A motor's rating data has to stay readable on its painted frame for the life of the machine, and the text needs a field of at least 50 × 30 mm. The frame is a 75 mm cylinder that runs at about 85 °C; between its flange, its rear end and its ribs there is a smooth area 106 mm long and 95° wide. 6,000 are needed a year, put on by hand.

The field is curved in one direction only, so a flat film will lie on it without creases. I use self-adhesive polyester, 0.2 mm thick: it bends easily round a 37.5 mm radius and bears 85 °C.

It is 53 mm long and covers 52° of the cylinder, which is 37.5 × 0.908 = 34 mm of arc. That holds the 50 × 30 mm text field with a small border, and leaves 43° of the smooth area free for hand placing. The corners are rounded to 1 mm, since a sharp corner is where a film starts to lift. A steel-rule die cuts the outline in one stroke.

CAD program (build123d, mm):

```python
"""Label."""

from build123d import *

BODY_D = 75
LABEL_L = 53
LABEL_ARC = 52
LABEL_T = 0.2
LABEL_R = 1


def ring_section(inner_d, outer_d, length, edge=0.0, z=0.0):
    """Half the section of a plain ring; its corners stay sharp unless an edge size is given."""
    with BuildSketch(Plane.XZ) as half:
        with Locations(((inner_d + outer_d) / 4, z + length / 2)):
            Rectangle((outer_d - inner_d) / 2, length)
        if edge:
            chamfer(half.vertices(), edge)
    return half.sketch


with BuildPart() as label:
    revolve(ring_section(BODY_D, BODY_D + 2 * LABEL_T, LABEL_L), Axis.Z, LABEL_ARC)
    fillet(label.edges().filter_by(lambda edge: edge.length < 2 * LABEL_T), LABEL_R)

result = label.part
```
